In a hydraulic finger, sideways pivots lock when the rubber tube inside swells. Your ring turns that swelling into a pull on the pivot pin. We need 24 a year.

Datum: tube axis z, pivot axis y, toward the palm, with the lock shut. The limp tube is 18 mm thick. A second ring straddles yours. Its bore is 19.2 mm, centred at y=−0.25, and yours must sit 0.5 mm nearer the palm for the tube to keep pulling. It leaves a slot 7.8 mm long, with a cradle of 11.8 mm radius about y=1.15 and an 11.6 mm wide opening toward the palm.

The pin, 4.95 mm thick, ends at y=13.3. It is hollow, and its M2.5 screw reaches 2.8 mm further in. A plate lies at y=12.8, with a recess 7.4 mm across and 1.5 mm deep round the pin. When the lock opens, your ring moves 0.9 mm toward the palm and must stop on that plate.

The pull is about 50 N, or 130 N when an overloaded lock slips.

The tube has to push on a smooth hoop, and the hoop has to pull on a screw. I print the ring in PLA with its axis upright, so the strands run round the hoop in the direction of the pull.

The bore is 19.2 mm, centred at y=0.25, which gives the 0.5 mm offset. With 22.9 mm outside, the walls are 1.85 mm thick. At 7 mm long the ring slides in its slot with 0.4 mm on each side. At 130 N the two walls carry 5 MPa in plain tension; bending adds to that and is to be tested.

A pad 11 mm wide ends at y=11.9, so it meets the plate after exactly 0.9 mm. From it a 6.8 mm boss rises into the plate's recess to meet the pin at y=13.3. A 3.5 mm hole, which runs through the boss into the bore, takes a melted-in brass insert 3 mm long, because printed threads would not last. The bore's edges are chamfered to spare the rubber.

The part in CadQuery (millimetres):

```python
"""Ring A. Fixed to the pivot pin, which it pulls toward the tube. When the lock opens, its pad stops on the plate at y=12.8."""

import cadquery as cq

RING_D = 23
RING_A_W = 7
PLATE_A_Y = 12.8
LOCK_RING_BORE, LOCK_OFFSET, LOCK_GAP = 19.2, 0.5, 0.9  # the offset with the lock shut, and the lift from there to the stop
PAD_W = 11
PAD_Y = PLATE_A_Y - LOCK_GAP
BOSS_D = 6.8
BOSS_Y = 13.3
INSERT_D = 3.5
INSERT_L = 3
LEAD_IN = 0.3


def palm_plane(y):
    """Sketches on it show x across and the finger's length upward; they extrude toward the tube."""
    return cq.Workplane("XZ", origin=(0, y, 0))


pad = cq.Workplane("XY").box(PAD_W, PAD_Y, RING_A_W, centered=(True, False, True))
boss = palm_plane(BOSS_Y).circle(BOSS_D / 2).extrude(BOSS_Y - PAD_Y)
insert_hole = palm_plane(BOSS_Y).circle(INSERT_D / 2).extrude(INSERT_L + 1)

ring = (
    cq.Workplane("XY", origin=(0, LOCK_OFFSET / 2, 0))
    .circle(RING_D / 2 - 0.05)
    .extrude(RING_A_W / 2, both=True)
    .union(pad)
    .faces(">Z")
    .workplane(origin=(0, LOCK_OFFSET / 2, 0))
    .hole(LOCK_RING_BORE)
    .edges(cq.selectors.RadiusNthSelector(0))
    .chamfer(LEAD_IN)
    .union(boss)
    .cut(insert_hole)
)

result = ring
```
